We need 800 a year of the piece that carries magnetic flux from one pole wall of a magnetic gripper into the workpiece. Two face each other across the centre plane.

Datum: centre of the housing's underside, x across, y along. The pole wall ends at x = 15.56 and is 96.2 long. It has M3 threads, 5 deep, at x = 12, y = ±25 and ±44.5. Magnet openings of 19.3 diameter at x = 0, y = ±12.5 and ±37.5 must stay uncovered.

The work is flat plate, or round bar and tube from 30 diameter lying along y. Round work must touch both poles and not the housing. No screw may touch the work.

One piece takes half of an 818 N pull and, at worst, all of a 248 N sideways load. The work is at up to 150 °C and slides against the face. Keep within 6 below the housing and 17.5 from the centre plane.

Flux needs soft steel, so this is S235, milled and ground, with nickel against rust.

The shoe is 5 thick. A flat land 5.3 wide on the outside meets plate. Inside it, a slope of 40° forms half of a vee for round work. A 30 mm bar touches the slope 15 x sin 40° = 9.6 from the centre plane and rises 4.0 into the vee, so it clears the housing by 1.0. The slope ends in a toe 0.25 thick, since a feather edge would chip.

Scallops of 19.3 follow the magnet openings. Four counterbores of 6, sunk 3.2, take low-head M3 screws. Their 2 mm heads stay 1.2 under the land, and M3 x 6 screws bite 4.2 into the housing. At 409 N, each screw carries about 102 N.

The blank is cut on a foot, which is faced off after the slope. Two shoes are ground side by side, so that both touch flat plate.

The model, in build123d:

```python
"""Pole shoe. Here z = 0 is the land that meets the work, and the housing's underside lies at z = 5."""

import math
from build123d import *

CLEARANCE = {3: 3.4, 4: 4.3, 5: 5.3}  # ISO 273
PITCH = 25
ROW = [(0, -PITCH * k) for k in range(4)]
MIDDLE = -1.5 * PITCH
BODY_W = 31.12
HOUSING_L = 96.2
WINDOW_D = 19.3
SHOE_SCREW_X, SHOE_SCREW_Y = 12, (-44.5, -25, 25, 44.5)  # from the middle of the row
SHOE_H, SHOE_LAND, SHOE_SLOPE = 5, 5.3, 40
SHOE_TOE = 0.25  # land in place of a feather edge
SHOE_INNER = BODY_W / 2 - SHOE_LAND - (SHOE_H - SHOE_TOE) / math.tan(math.radians(SHOE_SLOPE))
COUNTERBORE_D = 6
SHOE_SEAT = 3.2


def mouths(points, normal):
    """Places for holes that enter a face with this outward normal."""
    return [Plane(origin=p, z_dir=normal).location for p in points]


def underneath(points, z=0):
    return mouths([(x, y, z) for x, y in points], (0, 0, -1))


SHOE_SCALLOPS = [(0, y - MIDDLE) for _, y in ROW]

with BuildPart() as shoe:
    with BuildSketch(Plane.XZ):
        Polygon((BODY_W / 2 - SHOE_LAND, 0), (BODY_W / 2, 0), (BODY_W / 2, SHOE_H), (SHOE_INNER, SHOE_H), (SHOE_INNER, SHOE_H - SHOE_TOE), align=None)
    extrude(amount=HOUSING_L / 2, both=True)
    with Locations(SHOE_SCALLOPS):  # clear of the magnets' faces
        Hole(WINDOW_D / 2)
    with Locations(underneath([(SHOE_SCREW_X, y) for y in SHOE_SCREW_Y])):
        CounterBoreHole(CLEARANCE[3] / 2, COUNTERBORE_D / 2, SHOE_SEAT)

result = shoe.part
```
